The plastic skirts round a robot's base are screwed on near the floor. Near the top, something at each of the four corners must stop them moving up or down, yet let them slide off outward without tools. One design should serve all corners. The datum is the skirt's inner face, at the middle of the deck's thickness.

- The deck is a 4 mm aluminium plate, and its edge stands 6 mm inside the skirt.
- The skirt is 3 mm ABS. At the datum it leans in by 4.2 degrees at the front corners and 4.7 at the rear, and it bows to about 6.0 and 6.6 degrees 10 mm higher. Its inner radius is about 174 mm at the front corners and 98 mm at the rear.
- From outside, the skirt is covered only from 6 to 19 mm above the datum; elsewhere nothing may show.
- The part must find its place on the skirt without a jig.
- Up or down load: 50 N at each corner.
- 800 a year.

A fork bonded to the skirt does it: its jaws slide over the deck's edge and hold it up and down, but not outward. It is a small shape with a curved, leaning back, so I sinter it in PA12.

The slot is 5.2 mm high, 0.6 mm clear above and below the deck. It flares at the mouth to find the edge, and the deck enters about 11 mm. Each jaw is 3.4 mm thick and 20 mm wide. With 50 N near the mouth, 9.5 mm from the root, the stress is 475 / 38.5 = 12 MPa.

The back is curved to 140 mm, between the two corner radii. Over 20 mm of width it then fits either within 0.15 mm. From top to bottom it is straight and leans by 4 degrees, while the skirt bows inward, so over the whole back the gap reaches about 0.3 mm at the front corners and 0.5 mm at the rear. A gap-filling methacrylate adhesive takes that up.

Two 2.7 mm pegs on a lug, 8.3 mm above the datum, enter 3 mm holes in the skirt. They place the hook for bonding, and the holes stay under the cover.

CAD program (CadQuery, mm):

```python
"""Skirt hook. Two pegs place it in the skirt; its jaws take the deck's edge."""

import math
import cadquery as cq


def pair(x, y):
    return [(-x, y), (x, y)]


BOND = 0.15
SKIRT_Z, SKIRT_TOP = 35, 195
TUCK_LOW, TUCK_HIGH = 5, 3.5
DECK_Z = 174
DECK_T = 4
PEG_HOLE = 3
PEGS = pair(6, 8.3)


def skirt_lean(z):
    """The lean in degrees of the skirt's front at height z, from the slope of its tuck."""
    height = SKIRT_TOP - SKIRT_Z
    v = (z - SKIRT_Z) / height
    slope = (6 * TUCK_HIGH * v**5 - 4 * TUCK_LOW * (1 - v) ** 3) / height
    return math.degrees(math.atan(slope))


def skirt_wall(z):
    """A cylinder that trims a block to the curve and the lean of the skirt at height z."""
    return (
        cq.Workplane("XY", origin=(0, 140, -30))
        .circle(140)
        .extrude(60)
        .rotate((0, 0, 0), (1, 0, 0), -skirt_lean(z))
    )


jaw = DECK_T / 2 + 0.6
block = cq.Workplane("XY", origin=(0, 6, 0)).box(20, 22, 12).edges("|Z").fillet(3)
tab = (
    cq.Workplane("XY")
    .box(20, 8, PEGS[0][1] + 2, centered=(True, True, False))
    .edges("|Z")
    .fillet(1)
)
pegs = cq.Workplane("XZ").pushPoints(PEGS).circle(PEG_HOLE / 2 - BOND).extrude(2, both=True)
mouth = (
    cq.Workplane("YZ")
    .polyline([(4.5, -jaw), (14, -jaw), (17, -jaw - 1.5), (17, jaw + 1.5), (14, jaw), (4.5, jaw)])
    .close()
    .extrude(10, both=True)
)

result = block.union(tab).intersect(skirt_wall(DECK_Z + DECK_T / 2)).union(pegs).cut(mouth)
```
